A small depth camera looks forward from the top of a post on our patrol robot. Please design what it stands on.

The post is a 20 x 20 mm profile with an M5 thread in the middle of its upper end. Take that axis and the end face as the datum. The camera is 90 mm wide, 25 mm deep and 25 mm high, and weighs 72 g. Its flat underside has two M3 threads, 24 mm apart across the robot, which must lie 37 mm ahead of the post's axis. Their screws are driven from below. Another camera stands lower down, its top 42 mm under the datum face, so keep the room between them free for a key.

Driving shocks reach about 3 g. The camera must not nod. We make 20 robots a year.

The load is tiny: 72 grams under a 3 g shock is 2 N, acting 27 mm ahead of the post's face. Stiffness and a flat seat matter more, so this is a plain plate of 4 mm aluminium 5052, laser-cut and tumbled. It needs no bend, because post end and camera can share one level.

The plate is 58 mm long. Over the post it is 20 mm wide and flush with the profile. It then widens to 36 mm under the camera, which leaves metal round the two 3.4 mm holes at 24 mm pitch. All corners are rounded, since hands work round the plate.

One 5.5 mm hole takes the post's screw. With a single screw only friction keeps the camera from turning sideways, so it must be aimed when the screw is tightened, and checked after a knock.

CAD program (CadQuery, mm):

```python
"""Depth shelf."""

import cadquery as cq

CLEAR = {3: 3.4, 4: 4.5, 5: 5.5, 6: 6.6, 8: 9}
BAY_X = 10  # middle of the robot's deck; the post stands on the deck's first slot
SLOT_PITCH = 46
PLANK_SLOTS = 4
PLANK_W = SLOT_PITCH * PLANK_SLOTS
DECK_SLOTS = [BAY_X - PLANK_W + SLOT_PITCH * (k + 0.5) for k in range(2 * PLANK_SLOTS)]
PROFILE = 20
POST_X = DECK_SLOTS[0]
SHELF_T = 4
DEPTH_X = -188
DEPTH_PLATE = (58, 36)
BAR_CAMERA_SCREWS = 24  # two M3 under each camera
SIDES = (-1, 1)


def both_sides(half):
    """Points, followed by their mirror images across y = 0."""
    return half + [(x, -y) for x, y in half[::-1]]


DEPTH_HOLES = [(DEPTH_X - POST_X, s * BAR_CAMERA_SCREWS / 2) for s in SIDES]

tip = PROFILE / 2 - DEPTH_PLATE[0]
half = [
    (PROFILE / 2, PROFILE / 2),
    (-PROFILE / 2 - 4, PROFILE / 2),
    (tip + 20, DEPTH_PLATE[1] / 2),
    (tip, DEPTH_PLATE[1] / 2),
]

shelf = (
    cq.Workplane("XY")
    .polyline(both_sides(half))
    .close()
    .extrude(SHELF_T)
    .edges("|Z")
    .edges("not(<X or >X)")
    .fillet(6)
    .edges("|Z and >X")
    .fillet(2)
    .edges("|Z and <X")
    .fillet(4)
    .faces(">Z")
    .workplane(origin=(0, 0, 0))
    .hole(CLEAR[5])
    .pushPoints(DEPTH_HOLES)
    .hole(CLEAR[3])
)

result = shelf
```
